This is the piston that drives a press ram down with oil and lifts it with air. Datum is the ram's upper shoulder, with z upward.

- Ram: 34.95 mm body below z = 0; above it an M30 x 1.5 thread, 30 mm long. The shoulder is a ring from 30 to 33.8 mm across. A 20 mm plunger comes down through the piston's middle into a 22 mm bore in the ram, so the middle must stay open.
- Barrel: honed steel, 63 mm bore.
- Ends: the two heads' faces stand 145 mm apart, and the piston must travel 100 mm between them and stop on them. The upper face is flat out to 61 mm, and oil enters near its middle. The lower one is a ring from 44 to 61 mm.

Oil above reaches 112 bar, which is 35 kN in all; air below reaches 7 bar. Neither may leak to the other, also not along the thread. Punching shakes the joint. Quantity: 300 a year.

Travel and head spacing leave 145 - 100 = 45 mm of height, and all seals must fit in that.

C45, turned. Oil outside the thread presses the piston onto the ram's shoulder with 11.2 x (3,117 - 707) = 27 kN. Over 191 mm2 that is 141 N/mm2, half the yield of 6061, so steel is safer. A socket 35 wide and 12 deep centres the ram, and an O-ring in it closes the leak path along the thread. The thread is locked with compound; two 4 mm holes take a pin spanner.

Two 53 x 63 x 7 cups sit heel to heel, the upper against oil and the lower against air. Between them an 8 mm wear band carries the piston. The steel is 62.6 across, so it stays 0.2 clear of the barrel.

A dish in the top, 54 wide and 1.5 deep, lets oil spread over most of the piston while its rim rests on the upper head.

The model, in CadQuery:

```python
"""Working piston. Oil above, return air below; its thread is locked on the ram with anaerobic compound.
z = 0 is the lower face; the ram's shoulder lies at z = 12"""

import cadquery as cq

M30_D = 30  # major diameter
BASE_T, DAYLIGHT, TOP_T = 35, 405, 30
TOP_UNDER = BASE_T + DAYLIGHT
DECK = TOP_UNDER + TOP_T  # upper face of the top plate
FLANGE_T = 20
HEAD_T = 30
WORK_BARREL_L = 165
HEAD_Z = DECK + FLANGE_T
WORK_BARREL_Z = HEAD_Z + HEAD_T
BLOCK_Z = WORK_BARREL_Z + WORK_BARREL_L
WORK_BORE = 63
SPIGOT_H = 10
THIN_GROOVE_W = 2.65
THIN_GROOVE_DEEP = 1.6
CUP_WALL = 5
CUP_GROOVE = 8
BAND_T, BAND_W = 1.5, 8
PISTON_GAP, PISTON_EDGE = 0.4, 0.8  # the gap is on the diameter; the wear band carries the piston
RAM_D = 35
STROKE = 100
WORK_PISTON_Z = WORK_BARREL_Z + SPIGOT_H + STROKE
WORK_PISTON_H = BLOCK_Z - SPIGOT_H - WORK_PISTON_Z
WORK_GROOVES = (5, 18.5, 32)  # air cup, wear band, oil cup
WORK_DISH_D, WORK_DISH = 54, 1.5  # lets the oil over most of the piston at its upper stop
RAM_SOCKET = 12
PISTON_PINS = (42, 4, 5)  # apart, d, deep; for pin spanners


def round_bar(d, z0, z1):
    return cq.Workplane("XY", origin=(0, 0, z0)).circle(d / 2).extrude(z1 - z0)


def groove(inner, outer, z, width):
    return cq.Workplane("XY", origin=(0, 0, z)).circle(outer / 2).circle(inner / 2).extrude(width)


def drill(at, d, depth):
    """A hole that ends in the point of a 118 degree drill."""
    return (
        cq.Workplane("XZ", origin=at)
        .polyline([(0, 0), (d / 2, 0), (d / 2, -depth), (0, -depth - 0.3 * d)])
        .close()
        .revolve(360, (0, 0, 0), (0, 1, 0))
    )


def pin_holes(body, pins, z):
    apart, d, deep = pins
    for side in (-1, 1):
        body = body.cut(drill((side * apart / 2, 0, z), d, deep))
    return body


def piston_grooves(body, barrel_bore, places):
    """Two U-cups, heels together, with a wear band between them."""
    lower, band, upper = places
    for z in (lower, upper):
        body = body.cut(groove(barrel_bore - 2 * CUP_WALL, barrel_bore, z, CUP_GROOVE))
    return body.cut(groove(barrel_bore - 2 * BAND_T, barrel_bore, band, BAND_W))


piston = (
    round_bar(WORK_BORE - PISTON_GAP, 0, WORK_PISTON_H)
    .cut(round_bar(M30_D, 0, WORK_PISTON_H))
    .cut(round_bar(RAM_D, 0, RAM_SOCKET))
    .cut(round_bar(WORK_DISH_D, WORK_PISTON_H - WORK_DISH, WORK_PISTON_H))
)
piston = piston.faces("<Z or >Z").edges().chamfer(PISTON_EDGE)
piston = piston.cut(
    round_bar(RAM_D + 2 * THIN_GROOVE_DEEP, (RAM_SOCKET - THIN_GROOVE_W) / 2, (RAM_SOCKET + THIN_GROOVE_W) / 2)
)
piston = piston_grooves(piston, WORK_BORE, WORK_GROOVES)
piston = pin_holes(piston, PISTON_PINS, WORK_PISTON_H - WORK_DISH)

result = piston
```
